This part closes the bottom and front of a small chiller's open-topped tank, which holds water or glycol at -10 to 40 °C, up to 182 mm deep. A U-shaped shell of 1 mm stainless forms the other three sides, 190 mm apart and 122 mm deep inside, 206 mm high, with 1 mm inside corner radii. Measured from the middle of the tank and the underside of its floor, a sump of 12 mm bore joins below at x 82.5, y -21, and a 16 mm overflow pipe passes at x -32, y -36. Two 8 mm level pipes enter the front at x -86.5, at heights of 10 and 194 mm. The full tank, 8 kg with its lid, stands on four welded M6 studs with 14 mm spacers at x ±55, y ±41. All joints must be watertight for life. We need 2,000 a year.

Glycol and permanent watertight joints point to welded 304, passivated afterwards. A drawn tank would need a press tool, so I laser-cut a 1 mm blank and bend it once into an L. Floor and front are then one piece, with no weld along the lower front edge.

Each spacer pushes up with about 20 N, centred 20 mm from the nearest wall. Even a strip only 14 mm wide would see 6 x 20 x 20 / 14 = 171 MPa, under the yield strength of about 210 MPa.

The floor is 190 mm wide to fit between the shell's sides, and its rear corners are rounded by 1 mm to lie in the shell's bends. The inside bend radius is also 1 mm. The pipe holes are 16.2 and 8.2 mm, 0.2 mm over their pipes, which keeps the gap small for TIG. The sump's hole is 12 mm, flush with its bore, so no ledge holds liquid back.

The part in build123d (millimetres):

```python
"""Tank floor."""

from build123d import *

THIN = 1
SLOT_X = -86.5
DRAIN_X = 82.5
TANK_W, TANK_D, TANK_Y, TANK_FLOOR, TANK_TOP = 190, 122, 121, 62, 268
ELBOW = (8, 1)
ELBOW_Z = (72, 256)
OVERFLOW = (16, 1)
OVERFLOW_AT = (-32, -36)
SUMP_Y = 100
SUMP_BORE = 12
WELD_PLAY = 0.2


def to_front(x, y, z):
    return Location((x, y, z), (90, 0, 0))


def folded(plane, line, t, start, end, bend=None):
    """Sheet of thickness t, bent square along a centre line in the plane, from start to end across it."""
    way, radius, points = sum(plane.z_dir), (bend or t) + t / 2, [Vector(p) for p in line]
    with BuildPart() as sheet:
        with BuildSketch(plane.offset(way * start)):
            with BuildLine():
                last = points[0]
                for before, corner, after in zip(points, points[1:], points[2:]):
                    leg = Line(last, corner + (before - corner).normalized() * radius)
                    last = corner + (after - corner).normalized() * radius
                    TangentArc(leg @ 1, last, tangent=leg % 1)
                Line(last, points[-1])
            trace(line_width=t)
        extrude(amount=way * (end - start))
    return sheet.part


front = -(TANK_D + THIN) / 2
with BuildPart() as floor:
    add(folded(Plane.YZ, [(front, TANK_TOP - TANK_FLOOR), (front, THIN / 2), (TANK_D / 2, THIN / 2)], THIN, -TANK_W / 2, TANK_W / 2))
    fillet(floor.edges().filter_by(Axis.Z).group_by(Axis.Y)[-1], THIN)
    with Locations((DRAIN_X, SUMP_Y - TANK_Y)):
        Hole(SUMP_BORE / 2)
    with Locations(OVERFLOW_AT):
        Hole((OVERFLOW[0] + WELD_PLAY) / 2)
    with Locations(*[to_front(SLOT_X, 0, z - TANK_FLOOR) for z in ELBOW_Z]):
        Hole((ELBOW[0] + WELD_PLAY) / 2)

result = floor.part
```
